We need the level piece that ties together the tops of two uprights around a toy car's rear half axle, 4,000 a year. Measure x from the axle line and y outward from the car's middle; the piece's underside is 13.5 mm above the axle.

The inner upright is 3 mm thick at y = 39.5 to 42.5, and an 18 mm wide neck of it continues up through your part. The outer upright carries the wheel bearing at y = 59.3 to 62.3 and ends in a 12 mm wide, 3 mm high tab. Both are centred on x = 0. From above stands a 3 mm strut, also centred on x = 0, its foot running from y = 42.5 to 62.3 with a tab at y = 46 to 56.

A child leaning on the car can put 50 N down the strut. Bulkheads stand at x = ±18, and the turning wheel begins at y = 64.7. Indoor use, assembled by hand without glue.

Three uprights have to be held in place, and all of them are 3 mm thick, so a flat plate with three slots does it. I laser-cut it from 3 mm plywood. Each slot is 0.1 mm smaller than what enters it, so the joint grips without glue.

The plate is 33 mm along the car and runs from y = 36.5 to 64.5. That leaves 1.5 mm to each bulkhead and about 3 mm of wood inside the neck's slot. Outside the bearing slot only 2.2 mm remains, because the wheel is close. The outer corners have a 4 mm radius and the inner ones 2 mm.

The strut's foot reaches over the bearing upright, so part of the load goes straight down. If all 50 N landed midway between the uprights, the moment would be 50 × 16.8/4 = 210 N mm. On the 30 mm of width left beside the strut's slot that is 4.7 N/mm², which is low for plywood.

The model, in CadQuery:

```python
"""Axle plate. Holds the head of a rear bearing plate."""

import cadquery as cq


PLY = 3                     # sanded sheets, sorted to 0.1 either way; each batch is measured, and its slots are set on a test comb
GRIP = 0.1                  # a slot is so much smaller than its tab
SIDES = (-1, 1)             # left, right
SHAFT_END_GAP = 1
SHAFT_L = 37
DRIVE_Y = 23
CHEEK_NECK = (-9, 9)
BOX_TAB = (-6, 6)
OUTRIGGER_HALF, OUTRIGGER_Y = 16.5, 64.5        # the two level plates that hold a rear wheel's bearing
STRUT_FOOT = (46, 56)
KINGPIN_Y = 45
BEARING_Y = 14.3
THROAT_Y = [DRIVE_Y + s * (SHAFT_L / 2 + SHAFT_END_GAP) for s in SIDES]     # of the half axles' forks
CHEEK_Y = THROAT_Y[1] - PLY


def box(us, vs, less=0):
    (u0, u1), (v0, v1) = us, vs
    return (
        cq.Workplane("XY", origin=((u0 + u1) / 2, (v0 + v1) / 2, 0))
        .rect(u1 - u0 - less, v1 - v0 - less)
        .extrude(PLY)
    )


def ply(start):
    """The span that a plate takes up."""
    return start, start + PLY


def slot(us, vs):
    return box(us, vs, GRIP)


result = (
    box((-OUTRIGGER_HALF, OUTRIGGER_HALF), (CHEEK_Y - PLY, OUTRIGGER_Y))
    .edges("|Z").edges("<Y").fillet(2)
    .edges("|Z").edges(">Y").fillet(4)
    .cut(slot(CHEEK_NECK, ply(CHEEK_Y)))
    .cut(slot(ply(-PLY / 2), STRUT_FOOT))
    .cut(slot(BOX_TAB, ply(KINGPIN_Y + BEARING_Y)))
)
```
